Each driven wheel of a 62 kg patrol robot, 480 a year, needs a hub that joins a belt pulley to the rim and turns on a fixed axle, in spray. Measured inward from the rim's seat: two 6004 bearings (20 × 42 × 12), 7 mm apart, begin at 3; a felt ring of 56 bore rubs from 31 to 34; a pulley of 40 bore, with a 5 × 5 × 28 key, sits from 36 to 71 and slides on from the inner end; a 25 × 32 × 4 lip seal closes that end, where 75 is the limit. The rim has a 56 mm bore and four M6 screws on a 72 mm circle, and can move out only 2 mm before it must drop clear; the wheel carries 152 N at rest, its middle 9.5 mm inward of the seat, and the drive can put up to 29 N m on one wheel.

Everything here is round and concentric, so the hub is turned from 6061-T6. Bearing seat and rim pilot are cut in one chucking, which makes the wheel run true.

The bearings sit in a 41.98 bore, between a shoulder and a circlip groove. The outer one lies almost exactly in the wheel's middle plane and takes nearly all of the wheel's 152 N. The inner one bears more in all, since the belt pulls inboard of it: at 29 N m, on the pulley's pitch radius of 35 mm, with at least 830 N. Where the belt runs 62 from the rim's seat, 34 past that bearing's middle, this puts 830 × (19 + 34) / 19 = 2.3 kN on the inner bearing and 1.5 kN on the outer one. A 6004 has a static rating of 5 kN.

The 39.98 sleeve carries the pulley between a shoulder and a second circlip. Its keyway is 3 deep and leaves 3 mm of wall over the 28 bore. At 29 N m the key pushes with 1450 N on 3 × 23 mm: 21 MPa, easy for this alloy. The sleeve's end is bored 32 for the lip seal.

A 56 mm body runs in the felt ring. The flange is 86 across and 9 thick, tapped M6 right through. The pilot stands out only 2 mm, so the rim is free after that short pull.

CAD program (build123d, mm):

```python
"""Wheel hub. z runs outward along the axle from the robot's centre plane; the rim's seat lies at z = 193."""

import math
from build123d import *

SEAT_FIT = 0.02
PULLEY_Y = (122, 157)
KEY = (5, 28)  # DIN 6885 A
WHEEL_BEARINGS = (159, 178)
HUB_SLEEVE_D, HUB_PILOT_D, HUB_PILOT, WHEEL_BOLTS = 40, 56, 2, 72  # the hub ends with its short pilot, and nothing of it stands through the rim
RIM_WEB = (193, 201)
DOWN = (Align.CENTER, Align.CENTER, Align.MAX)


def ring_of(diameter, count, start=45.0):
    return [(diameter / 2 * math.cos(a), diameter / 2 * math.sin(a)) for a in (math.radians(start + 360 * k / count) for k in range(count))]


def level(z):
    return Plane.XY.offset(z)


def holes(plane, points, d, depth):
    """Holes into the face that lies on plane."""
    with Locations(*[plane.location * Pos(*p) for p in points]):
        Cylinder(d / 2, depth, align=DOWN, mode=Mode.SUBTRACT)


def keyway(radius, z):
    """For a parallel key on the +x side of a shaft."""
    extrude(Plane((radius - 3, 0, z), x_dir=(0, 0, 1), z_dir=(1, 0, 0)) * oblong(KEY[1], KEY[0]), amount=5, mode=Mode.SUBTRACT)


def oblong(length, width):
    with BuildSketch(mode=Mode.PRIVATE) as slot:
        SlotOverall(length, width)
    return slot.sketch


def turned(*steps):
    """The half section of a round piece about z, from corners (diameter, z) or (diameter, z, chamfer)."""
    points = []
    for k, (d, z, *edge) in enumerate(steps):
        here = Vector(d / 2, z)
        beside = (steps[k - 1], steps[(k + 1) % len(steps)])
        points += [here + (Vector(n[0] / 2, n[1]) - here).normalized() * edge[0] for n in beside] if edge else [here]
    with BuildSketch(Plane.XZ, mode=Mode.PRIVATE) as section:
        Polygon(*points, align=None)
    return section.sketch


start, shoulder, web, end = PULLEY_Y[0] - 4, PULLEY_Y[1], RIM_WEB[0], RIM_WEB[0] + HUB_PILOT
clip, seat = WHEEL_BEARINGS[1] + 12, 42 - SEAT_FIT
with BuildPart() as hub:
    revolve(turned((32, start, 0.5), (HUB_SLEEVE_D - 0.02, start, 0.5), (HUB_SLEEVE_D - 0.02, PULLEY_Y[0] - 1.85), (37.5, PULLEY_Y[0] - 1.85), (37.5, PULLEY_Y[0]), (HUB_SLEEVE_D - 0.02, PULLEY_Y[0]),
                   (HUB_SLEEVE_D - 0.02, shoulder), (HUB_PILOT_D, shoulder, 0.5), (HUB_PILOT_D, web - 9), (86, web - 9, 0.5), (86, web, 0.5), (HUB_PILOT_D - 0.04, web), (HUB_PILOT_D - 0.04, end, 0.3),
                   (seat, end, 0.8), (seat, clip + 1.85), (44.5, clip + 1.85), (44.5, clip), (seat, clip), (seat, WHEEL_BEARINGS[0]), (28, WHEEL_BEARINGS[0]), (28, start + 4), (32, start + 4)), Axis.Z)
    holes(level(web), ring_of(WHEEL_BOLTS, 4), 6, 9)
    keyway(HUB_SLEEVE_D / 2, sum(PULLEY_Y) / 2)

result = hub.part
```
